Each leg of a small wheeled robot swings on a short shaft in two ball bearings. The part wanted here carries those bearings on the outside of the body's side plate. Measure outward from the plate's outer face, on the hip axis.

- Bearings: two of 8 × 12 × 3.5 mm. The shaft holds their inner rings between faces at 0.1 and 8.6 mm.
- Side plate: 2 mm thick, with a 15.2 mm hole, and a 2.2 mm hole 9.8 mm ahead of the axis.
- Servo bracket behind the plate: the same 15.2 mm bore, 1.3 mm deep, and a slot for a 2 mm peg. Plate and bracket must both be centred by this part.
- Four M2 screws for plastics come from inside, at radius 9.8 mm, 57° above and below level, and reach 4.8 mm out.
- The turning thigh leaves a room of 25.2 mm diameter up to 5.8 mm, then 21.8 mm up to 9 mm.
- Up to 190 N on each bearing at a landing.
- Van storage at 60 °C. Quantity: 600 a year.

The bearings need to be as far apart as the shaft allows, with a firm stop between them. One goes in from each end against a 1.5 mm rib, which puts their centres 5 mm apart. The rib's bore is 10.8 mm, so it touches only the outer rings.

The body is powder-printed PA12, and the seats are reamed to 11.92 mm. At 60 °C the nylon outgrows the steel by about 0.0001 × 40 × 12 = 0.05 mm, so 0.03 mm of the 0.08 mm press is left. The bore behind the inner seat is 12.2 mm, so that bearing slides freely until it reaches its seat.

Outside, a 24 mm flange 5 mm thick takes the four screws. Beyond it a 17 mm nose surrounds the outer bearing with 2.5 mm of wall and reaches into the thigh.

A 15 mm spigot, 3 mm long, passes through the plate and 1 mm into the bracket, so one diameter centres both. A 2 mm peg beside it sets their angle.

The part in build123d (millimetres):

```python
"""Hip housing. A bearing goes in from each end, against a rib. The spigot centres plate and bracket; the nose reaches into the thigh's hub. z counts outward from the robot's middle, so the plate's outer face is at z = 32; ahead is -x."""

import math
from build123d import *

TAPPING_PILOT = 1.6  # screws for plastics, 2.0
LEAD_IN = 0.3
HIP_PRESS = 0.08
PILOT_PLAY, PEG_D = 0.2, 2  # printed spigots and pegs in their holes
BODY_W = 60
PLATE_T = 2
PLATE_OUT_X = BODY_W / 2 + PLATE_T
HIP_BEARING, HIP_BEARINGS_X = (8, 12, 3.5), (32.1, 37.1)  # two MR128 take the leg's weight, tilt and thrust
HOUSING_D, HOUSING_OUT_X = 24, 37
HOUSING_SPIGOT_D, HOUSING_SPIGOT_X, HOUSING_NOSE_D, HOUSING_RIB_D = 15, 29, 17, 10.8
HOUSING_NOSE_X = HIP_BEARINGS_X[1] + HIP_BEARING[2]
HOUSING_SCREW_R, HOUSING_SCREW_ANGLE = 9.8, 57
HOUSING_PEG = (-HOUSING_SCREW_R, 0)  # clocks the plate and the bracket
HOUSING_SCREWS = [(a * HOUSING_SCREW_R * math.cos(math.radians(HOUSING_SCREW_ANGLE)), b * HOUSING_SCREW_R * math.sin(math.radians(HOUSING_SCREW_ANGLE))) for a in (-1, 1) for b in (-1, 1)]
UP = (Align.CENTER, Align.CENTER, Align.MIN)
DOWN = (Align.CENTER, Align.CENTER, Align.MAX)


def drill_z(places, d, z0, z1):
    """Bores along z, cut from the part that is being built."""
    with Locations(*[(x, y, z0) for x, y in places]):
        Cylinder(d / 2, z1 - z0, align=UP, mode=Mode.SUBTRACT)


def lead_in(at, d, z, way):
    """A chamfer at the mouth of a bore that opens toward way along z."""
    with Locations(Location((*at, z), (0 if way > 0 else 180, 0, 0))):
        Cone(d / 2 - LEAD_IN, d / 2 + LEAD_IN, 2 * LEAD_IN, align=DOWN, mode=Mode.SUBTRACT)


bore, width = HIP_BEARING[1:]
with BuildPart() as housing:
    with Locations((0, 0, PLATE_OUT_X)):
        Cylinder(HOUSING_D / 2, HOUSING_OUT_X - PLATE_OUT_X, align=UP)
    chamfer(housing.edges().filter_by(GeomType.CIRCLE).sort_by(Axis.Z)[-1], LEAD_IN)
    with Locations((0, 0, HOUSING_OUT_X)):
        Cylinder(HOUSING_NOSE_D / 2, HOUSING_NOSE_X - HOUSING_OUT_X, align=UP)
    for at, d in (((0, 0), HOUSING_SPIGOT_D), (HOUSING_PEG, PEG_D)):
        with Locations((*at, PLATE_OUT_X)):
            Cylinder(d / 2, PLATE_OUT_X - HOUSING_SPIGOT_X, align=DOWN)
    chamfer(housing.edges().group_by(Axis.Z)[0], LEAD_IN)
    drill_z([(0, 0)], HOUSING_RIB_D, HOUSING_SPIGOT_X, HOUSING_NOSE_X)
    drill_z([(0, 0)], bore + PILOT_PLAY, HOUSING_SPIGOT_X, HIP_BEARINGS_X[0] - LEAD_IN)
    for x in HIP_BEARINGS_X:  # bearing seats
        drill_z([(0, 0)], bore - HIP_PRESS, x, x + width)
    with Locations((0, 0, HIP_BEARINGS_X[0])):
        Cone((bore + PILOT_PLAY) / 2, (bore - HIP_PRESS) / 2, LEAD_IN, align=DOWN, mode=Mode.SUBTRACT)
    lead_in((0, 0), bore, HOUSING_NOSE_X, 1)
    drill_z(HOUSING_SCREWS, TAPPING_PILOT, PLATE_OUT_X, HOUSING_OUT_X)

result = housing.part
```
